A hand-set valve lets room air into a vacuum line. Its brass barrel needs a shroud that keeps fingers and dirt off, lets air in under the cap, and ends the spindle's travel both ways.

Heights start at the top of the barrel's hexagon, 50 mm across flats.
- Barrel: 47 mm across, up to 28 mm. Two 4 mm pins, opposite each other, are pressed in from outside at 10 mm, once the shroud is on.
- Spindle: a 29 mm collar whose top is at 31 mm when screwed in. It must stop after about 14.5 mm of travel. A 12 mm shank goes on up through the shroud.
- Cap on the shank: its rim, 43 to 48 mm across, must land at 48 mm.
- Air: the spindle's own holes total 425 mm²; don't throttle them when the cap is up.

A hand turning hard, 1 N m, pushes about 350 N along the axis at either stop. Indoor air; 3,000 a year.

The two stops fix the end wall: its underside meets the collar at 45.5 mm, its top meets the cap at 48 mm. That makes it 2.5 mm thick, and I keep the side wall the same so that the glass-filled nylon moulds evenly.

The end wall has six windows between 29 and 42 mm across, about 530 mm² in all, more than the spindle's holes. They lie inside the cap's rim, so the cap covers them when down and frees them as it rises. Six 5 mm spokes remain. At the upper stop each takes 58 N over 6.5 mm, which bends it to 72 MPa at most, within what this nylon bears.

Six inner ribs stand on the hexagon and centre the sleeve on the barrel. They carry the push at the lower stop. The two pins hold the pull at the upper one: 350 / (2 x 4 x 2.5) = 18 MPa on their holes, which are drilled after moulding. The outside tapers from 54 to 53 mm for release.

The model, in build123d:

```python
"""Valve sleeve. Z = 0 is the underside of the barrel's hexagon, so heights here are 5 mm more than those from its top."""

from math import radians, tan
from build123d import *

DRAFT = 1
HEX_H = 5
VALVE_D = 47
SHANK_D = 12
SLEEVE_D, SLEEVE_TOP, KNOB_WALL, SLEEVE_GAP = 54, 53, 2.5, 1.5
SLEEVE_WINDOWS, SLEEVE_SPOKE = (29, 42), 5  # under the cap
PEG_D = 4
PEG_Z = 15
LOW = (Align.CENTER, Align.CENTER, Align.MIN)
HIGH = (Align.CENTER, Align.CENTER, Align.MAX)
CUT = Mode.SUBTRACT


def slope(angle):
    return tan(radians(angle))


def facing(point, way):
    return Location(Plane(point, z_dir=way))


def level(points, z, way=1):
    """Places at height z that look up, or down."""
    return [facing((*p, z), (0, 0, way)) for p in points]


def rect(xs, ys, r=0):
    with BuildSketch() as sketch:
        with Locations((sum(xs) / 2, sum(ys) / 2)):
            Rectangle(xs[1] - xs[0], ys[1] - ys[0])
        if r:
            fillet(sketch.vertices(), r)
    return sketch.sketch


def drafted(sketch, z0, z1, r=0, angle=DRAFT):
    """The sketch at z0, narrowing on its way to z1, where its edge has the radius r."""
    root = Plane((0, 0, z0), z_dir=(0, 0, z1 - z0))
    with BuildPart() as body:
        extrude(Pos(0, 0, z0) * sketch, abs(z1 - z0), dir=root.z_dir)
        draft(body.faces() - body.faces().filter_by(Plane.XY), root, angle)
        if r:
            fillet(body.edges().group_by(Axis.Z)[-1 if z1 > z0 else 0], r)
    return body.part


def bosses(points, d, z0, z1, angle=DRAFT, mode=Mode.ADD):
    """Round bosses, d across at z1, that widen toward their roots at z0."""
    h = abs(z1 - z0)
    with Locations(*level(points, z0, 1 if z1 > z0 else -1)):
        Cone(d / 2 + h * slope(angle), d / 2, h, align=LOW, mode=mode)


def drill(places, d, depth):
    with Locations(*places):
        Cylinder(d / 2, depth, align=HIGH, mode=CUT)


def blend(part, z, r=3):
    """Rounds the inside corners at height z."""
    fillet([edge for edge in part.edges() if abs(edge.bounding_box().min.Z - z) + edge.bounding_box().size.Z < 0.01 and edge.is_interior], r)


def pegs(d):
    """Places of the two pins that hold the sleeve, on a diameter d."""
    return [facing((side * d / 2, 0, PEG_Z), (side, 0, 0)) for side in (1, -1)]


def sleeve_moulding():
    foot, inside = HEX_H + SLEEVE_GAP, SLEEVE_TOP - KNOB_WALL
    with BuildPart() as sleeve:
        bosses([(0, 0)], SLEEVE_D - 1, foot, SLEEVE_TOP, 0.6)
        fillet(sleeve.edges().group_by(Axis.Z)[-1], 2)
        bosses([(0, 0)], SLEEVE_D - 1 - 2 * KNOB_WALL, foot, inside, 0.6, CUT)
        blend(sleeve, inside, 1)
        with PolarLocations(0, 6, 30):  # ribs that stand on the hexagon and hold the barrel
            add(drafted(rect((VALVE_D / 2 - 0.15, SLEEVE_D / 2 - 1), (-1.2, 1.2)), inside + 0.5, HEX_H, angle=0.5))
        with BuildSketch(Plane.XY.offset(inside)):  # the windows open as the cap rises
            Circle(SLEEVE_WINDOWS[1] / 2)
            Circle(SLEEVE_WINDOWS[0] / 2, mode=CUT)
            with PolarLocations(0, 3, 30, 180):
                Rectangle(SLEEVE_D, SLEEVE_SPOKE, mode=CUT)
            Circle(SHANK_D / 2 + 3.5)
        extrude(amount=KNOB_WALL, mode=CUT)
    return sleeve.part


with BuildPart() as sleeve:
    add(sleeve_moulding())
    drill(pegs(SLEEVE_D), PEG_D, 5)

result = sleeve.part
```
